Inside each wrist joint, wires run through a rotor shaft that spins at 3,030 rpm. They need a guard that turns only with the slow output, and that also carries the output's encoder.

Datum: the output flange's face round its bore, on the side away from the gear, z into the joint. The flange has a 13 mm bore, 6 mm deep, which must hold the guard by itself. The rotor's bore is 13 mm, from z 6.5 to 75.7. The encoder clamps on a 12 mm seat from z 79.9 to 86.4, and a 12 × 18 × 4 ball bearing sits from z 87.1 to 91.1. A PTFE sleeve of 10 mm outside diameter lines the guard and is flared round its mouth at the flange. Up to 3 mm is free in front of the flange.

The encoder must run true. 12,000 a year.

The sleeve wants a 10 mm bore and the bearing a 12 mm seat, so the guard is a tube with a 1 mm wall. In the rotor's 13 mm bore that leaves 0.5 mm of air all round.

It is turned from drawn 6061-T6 tube. The seat in the flange is 13.03 mm, a light press fit over the full 6 mm. An 18 mm head, 2 mm thick, stops it against the flange's face and sets its place along the axis. Head, seat and shank are turned in one chucking, so the encoder at the far end runs true to the flange.

The shank is 11.98 mm, which lets the encoder's hub and the bearing slip on. The bearing steadies the tip, 85 mm beyond the flange. A 1.5 mm radius at the mouth gives the flared sleeve, and the wires in it, a smooth bend.

CAD program (build123d, mm):

```python
"""Small wire tube. The flange's face, the brief's datum, lies at z = -49 here; z points into the joint."""

import math
from types import SimpleNamespace
from build123d import *

RATIO = 101
EFFICIENCY = 0.8
CLOSE = 0.01
TIGHT = 0.015
TRACK = 0.05
LARGE = SimpleNamespace(
    name="Large", r=58, out=69, band=11, blend=4.5, mouth=55,
    rim=35, rim_slope=23, crown=67, crown_slope=7, crown_edge=9, skirt=59.5, skirt_lean=4.5, skirt_tip=2, bead=60.5,
    gear=25, screw=4, screws=12, gear_r=55, gear_circle=51, ring_r=42.5, ring_circle=38.5, pitch_r=32, race_r=44,
    gear_z=-59, race_z=-47, brim=3, web_z=-25, web=4, gear_screw=30, ring_screw=25,
    bearing="6805", shaft=12.5, step=11, snap_groove=12, bearing_r=18.5, bearing_w=7, inner_ring=14.4, preload=60, seal_r=16, nose_seal_r=14, seal_w=4,
    tube=8.5, tube_wall=1.5, guide="6703", guide_r=11.5, stator=44, air_gap=30.5, magnet_seat=15, hub=16, stack_z=-15.5, stack=18, end_turns=4.5,
    motor_nm=1.6, nm_per_amp=0.135, gear_nm=140, peak_nm=150, clutch_n=240, lead_in=1,
    sleeve_z=10, post_circle=47, post_angles=(45, 135, -135, -45), shield_angle=90, brake_angle=90, brake_circle=36, encoder=22.25, reader=18.4,
    board=52, way=34, way_width=14, lead_angle=180, lead_notch=8, bridge_angle=-90, bridge=39, motor_socket=28, plug_way=13, grip=3.6,
    bay=20, bay_angles=(90, 180, -90, 0), cap_posts=(16, 8, 8, 16), socket=(35, 12), bus_socket=(41, 21.5))
SMALL = SimpleNamespace(
    name="Small", r=38.5, out=50, band=7, blend=6, mouth=36.3,
    rim=29, rim_slope=18, crown=59, crown_slope=0, crown_edge=10, skirt=39, skirt_lean=3, skirt_tip=0, bead=40,
    gear=14, screw=3, screws=8, gear_r=35, gear_circle=32, ring_r=25, ring_circle=22, pitch_r=18, race_r=26,
    gear_z=-42, race_z=-33, brim=2, web_z=-18.5, web=3, gear_screw=20, ring_screw=20,
    bearing="6803", shaft=8.5, step=7.5, snap_groove=8.1, bearing_r=13, bearing_w=5, inner_ring=9.95, preload=30, seal_r=11.5, nose_seal_r=10.5, seal_w=3,
    tube=6, tube_wall=1, guide="6701", guide_r=9, stator=25, air_gap=15, magnet_seat=10, hub=9, stack_z=-9, stack=8, end_turns=4,
    motor_nm=0.3, nm_per_amp=0.09, gear_nm=14, peak_nm=28, clutch_n=60, lead_in=0.6,
    sleeve_z=6, post_circle=30, post_angles=(67.5, 180, -67.5), shield_angle=112.5, brake_angle=124, brake_circle=22, encoder=15, reader=11.2,
    board=34, way=18, way_width=10, lead_angle=-90, lead_notch=5, bridge_angle=-135, bridge=24.5, motor_socket=18.2, plug_way=10.5, grip=1.8,
    bay=14, bay_angles=(124, -135, 0), cap_posts=(8, 8, 8), socket=(22, 11), bus_socket=(21.5, 18.2))
SHIELD = 6
WAVE_SPRING = 1
RETAINER_NIP = 0.04
SNAP_RING = 1.2
STROKE = 2.5
STAR = 2
DISC = 1.5
FLAT = 0.75
CLUTCH_WASHER = 1
SPRING_FITTED = 4.5
BOARD_POST = 16
PLATE_POST = 10
PCB = 1.6
ENCODER = 2
ENCODER_HUB = 6.5
READ_GAP = 1.3
TUBE_HEAD = 2
GUIDE_WIDTH = 4
GROMMET_LIP = 1.2
SLIDE_RING = 0.8
for s in (LARGE, SMALL):
    s.rated_nm = math.floor(min(s.motor_nm * RATIO * EFFICIENCY, s.gear_nm))
    s.amps = round(s.rated_nm / (RATIO * EFFICIENCY * s.nm_per_amp))
    s.face_z = -s.out + s.band / 2 + SLIDE_RING
    s.floor_z = s.web_z + s.web
    s.boss_z = s.race_z + s.gear_screw + 6
    s.washer_z = s.web_z + 0.5
    s.front_z = s.washer_z + WAVE_SPRING
    s.seal_z = s.web_z - s.seal_w
    s.hub_z = s.stack_z + (s.stack - s.hub) / 2
    s.pilot_z = s.gear_z + s.brim
    s.nose_z = s.pilot_z - s.seal_w
    s.cam_z = s.pilot_z + 1
    s.ring_seat_z = s.gear_z - 5.5
    s.deck_z = s.sleeve_z + SHIELD
    s.snap_z = s.deck_z + RETAINER_NIP
    s.rear_z = s.snap_z - s.bearing_w
    s.star_z = s.deck_z + SPRING_FITTED + STROKE
    s.board_z = s.deck_z + BOARD_POST
    s.clutch_z = s.snap_z + SNAP_RING + CLUTCH_WASHER
    s.disc_zs, s.snap_zs = (s.star_z - DISC, s.star_z + STAR), (s.snap_z, s.star_z + STAR + DISC)
    s.shaft_top = s.board_z - READ_GAP
    s.motor_ring_z = s.shaft_top - ENCODER
    s.output_ring_z = s.board_z + PCB + READ_GAP
    s.guide_z = s.output_ring_z + ENCODER_HUB + 0.7
    s.tube_top = s.guide_z + GUIDE_WIDTH
    s.grommet_z = s.tube_top + GROMMET_LIP + 0.8
    s.plate_z = s.board_z + PCB + PLATE_POST
    s.tail, s.tube_seat, s.port_grommet = s.shaft - 1, s.tube + 0.5, s.board - 5
    s.flat, s.flat_z = s.shaft - TRACK - FLAT, s.disc_zs[0] - 0.5
    s.retainer_circle, s.retainer_angles = s.bearing_r + 4, [s.brake_angle + a for a in (60, 180, 300)]
    s.shield_angles = (s.shield_angle, -s.shield_angle)
    s.screw_angles = [(k + 0.5) * 360 / s.screws for k in range(s.screws)]
LARGE.recess_z, SMALL.recess_z = -LARGE.out + 2.2, -SMALL.out + 1


def outline(points, plane=Plane.XY):
    """A closed sketch. A corner (u, v, "C", size) is chamfered, (u, v, "R", size) rounded."""
    with BuildSketch(plane) as sketch:
        with BuildLine():
            Polyline([p[:2] for p in points], close=True)
        make_face()
        for u, v, kind, size in (p for p in points if len(p) == 4):
            corner = sketch.vertices().sort_by_distance((u, v, 0))[0]
            chamfer(corner, size) if kind == "C" else fillet(corner, size)
    return sketch.sketch


def section(points):
    """The half section (r, z) of a round piece."""
    return outline(points, Plane.XZ)


def wire_tube_profile(s):
    """Pressed into the output flange up to its head; head, seat and shank are turned in one chucking. Its tip runs in the ball bearing."""
    bore, head, mouth, seat = s.tube - s.tube_wall, s.tube + 3, s.recess_z - TUBE_HEAD, s.tube_seat + TIGHT
    return [(bore, mouth, "R", 1.5), (head, mouth, "C", 0.3), (head, s.recess_z), (seat, s.recess_z), (seat, s.nose_z, "C", 0.3), (s.tube - CLOSE, s.nose_z),
            (s.tube - CLOSE, s.tube_top, "C", 0.3), (bore, s.tube_top, "C", 0.3)]


points = wire_tube_profile(SMALL)

with BuildPart() as part:
    revolve(section(points), Axis.Z)

result = part.part
```
